- Floor of a rotating camera head; joins its housing to the pan bearing hub and carries the pan drive.
- Datum: pan axis, on the floor's top face; x and y level.
- Hub from below: spigot 71.94, flange 96 across at z -8, four M4 threads on an 84 circle at 45 degrees.
- Housing from above: rails at y ±61 to ±70, M4 threads at (±42, ±65.5), sockets for 4 mm dowels at (58, 65.5) and (-58, -65.5).
- Side covers face each other, 144 apart, at x ±72.
- Worm bracket on top: M5 threads at (±20, -51), pivot dowel 4 at (29, -46). The worm's middle, at x 0, must shift 0.35 either way, set from below.
- M3 fixings: encoder reader at (±9, 44), circuit board at (-54.5, ±51) and (-66, -6).
- Carries about 15 kg; 670 N at the worm. Rain from below. 200 a year.

Gear mesh and head alignment both hang on hole positions here, so bore, dowel holes and slots are milled in one set-up. A laser blank of 6061 plate saves most of the cutting; its two ends are milled last, to 143.9, so that it slips between the covers with 0.05 at each side.

Eight millimetres grips half of a 16 mm dowel and leaves the other half standing. It also gives full M3 threads for reader and board. The dowel holes are 0.02 under size for a press fit.

The worm bracket swings about its dowel. To move the worm's middle by 0.35, the farther screw, 49 from the pivot, must move 0.35 × 49 / 29 = 0.59. The slots are 6.7 long for M5 screws, which allows 0.85 each way. They open underneath, so the mesh is set with the head closed.

The 72 bore centres the hub's spigot and has a lead-in chamfer below. Powder coat, with seats, holes and both ends masked: powder lies 0.06 thick or more, and on an end it would fill the 0.05 gap to the cover.

The part in build123d (millimetres):

```python
"""Base plate."""

import math
from functools import cache
from build123d import *

def ring(radius, count, start=0):
    """Places at even steps on a circle."""
    return [polar(radius, start + k * 360 / count) for k in range(count)]


def polar(radius, angle):
    return (radius * math.cos(math.radians(angle)), radius * math.sin(math.radians(angle)))


def corners(x, y):
    return [(x, y), (-x, y), (-x, -y), (x, -y)]


CLEAR = {3: 3.4, 4: 4.5, 5: 5.5, 6: 6.6, 8: 9}
LEAD = 0.5  # lead-in chamfer of seats and shaft ends
TIGHT = 0.02  # a hole that grips a dowel or a bearing is so much under size
HEAD_X = 72
CHIN_Y = 70
BASE_Z = -88
BASE_T = 8
BASE_SCREWS = corners(42, 65.5)
PAN_HUB_SCREWS = ring(42, 4, 45)
BASE_DOWELS = [(s * 58, s * BASE_SCREWS[0][1]) for s in (1, -1)]
BASE_PLAY = 0.05
PAN_WHEEL_Z = -49
HEAD_BOARD_X = -54.5
HEAD_BOARD_HOLES = [(0, 51), (0, -51), (-11.5, -6)]
MODULE = 1
WORM_D = 16
HELIX = 3.6
PAN_TEETH, TILT_TEETH = 60, 80  # catalogue sets of a throated wheel and a ground worm, which bears along a line; the mesh is packed with polyglycol worm gear grease
PITCH_R = {teeth: MODULE * teeth / 2 / math.cos(math.radians(HELIX)) for teeth in (PAN_TEETH, TILT_TEETH)}
PAN_CENTRES, TILT_CENTRES = (round(r + WORM_D / 2, 2) for r in PITCH_R.values())
BRACKET_SCREWS = [(-20, 13), (20, 13)]
BRACKET_DOWELS = [(-29, 8)]
BRACKET_SLOT = (6.7, CLEAR[5])
READER_R, READER_SCREWS = 38, [(6, 9), (6, -9)]
DOWNWARD = (Align.CENTER, Align.CENTER, Align.MAX)
POINT = 0.3  # length of a 118 degree drill point, in diameters


def section(profile):
    """A half section (r, z), to be revolved about z."""
    return Face(Wire.make_polygon([(r, 0, z) for r, z in profile]))


class Bore(BasePartObject):
    """A hole down from each place, plain or with a countersink (its diameter) or a counterbore (diameter, depth)."""

    def __init__(self, d, depth, sink=0, counterbore=None, point=False):
        mouth = [(sink / 2, 0), (d / 2, (d - sink) / 2)] if sink else [(d / 2, 0)]
        if counterbore:
            mouth = [(counterbore[0] / 2, 0), (counterbore[0] / 2, -counterbore[1]), (d / 2, -counterbore[1])]
        super().__init__(Solid.revolve(section([(0, 0), *mouth, (d / 2, -depth), (0, -depth - POINT * d * point)]), 360, Axis.Z), mode=Mode.SUBTRACT)


def facing(point, way, across=None):
    """A place whose z points that way."""
    return Plane(point, across, way).location if across else Plane(origin=point, z_dir=way).location


FLIP = Rot(180, 0, 0)
PAN_DRIVE = facing((0, -PAN_CENTRES, PAN_WHEEL_Z), (0, 0, 1), (-1, 0, 0))
PAN_READER = Pos(0, 0, BASE_Z) * Rot(0, 0, 90) * Pos(READER_R, 0, 0)


def seen(place, points, axes):
    """Points of a placed part, in two of the head's coordinates."""
    return [tuple(round(tuple((place * Pos(*p)).position)[k], 3) for k in axes) for p in points]


BASE_PLATE, BASE_BORE = (2 * (HEAD_X - BASE_PLAY), 2 * CHIN_Y), 72
BASE_BRACKET, BASE_READER = seen(PAN_DRIVE, BRACKET_SCREWS, (0, 1)), seen(PAN_READER, READER_SCREWS, (0, 1))
BASE_PINS = BASE_DOWELS + seen(PAN_DRIVE, BRACKET_DOWELS, (0, 1))
BASE_SLOTS = [Pos(*p) * Rot(0, 0, 90) for p in BASE_BRACKET]
HEAD_POSTS = [(HEAD_BOARD_X + x, y) for x, y in HEAD_BOARD_HOLES]


@cache
def make_base_plate(stock=0):
    """Top face on z = 0. stock: what the blank, which has no slots yet, has more at each end."""
    with BuildPart() as plate:
        Box(BASE_PLATE[0] + 2 * stock, BASE_PLATE[1], BASE_T, align=DOWNWARD)
        with Locations(Pos(0, 0, -BASE_T) * FLIP):
            Bore(BASE_BORE, BASE_T, sink=BASE_BORE + 2 * LEAD)
        for places, d in ((BASE_SCREWS + PAN_HUB_SCREWS, CLEAR[4]), (BASE_PINS, 4 - TIGHT), (BASE_READER + HEAD_POSTS, 3)):
            with Locations(*places):
                Bore(d, BASE_T)
        if not stock:
            with BuildSketch(*map(Plane, BASE_SLOTS)):
                SlotOverall(*BRACKET_SLOT)
            extrude(amount=-BASE_T, mode=Mode.SUBTRACT)
    return plate.part


result = make_base_plate()
```
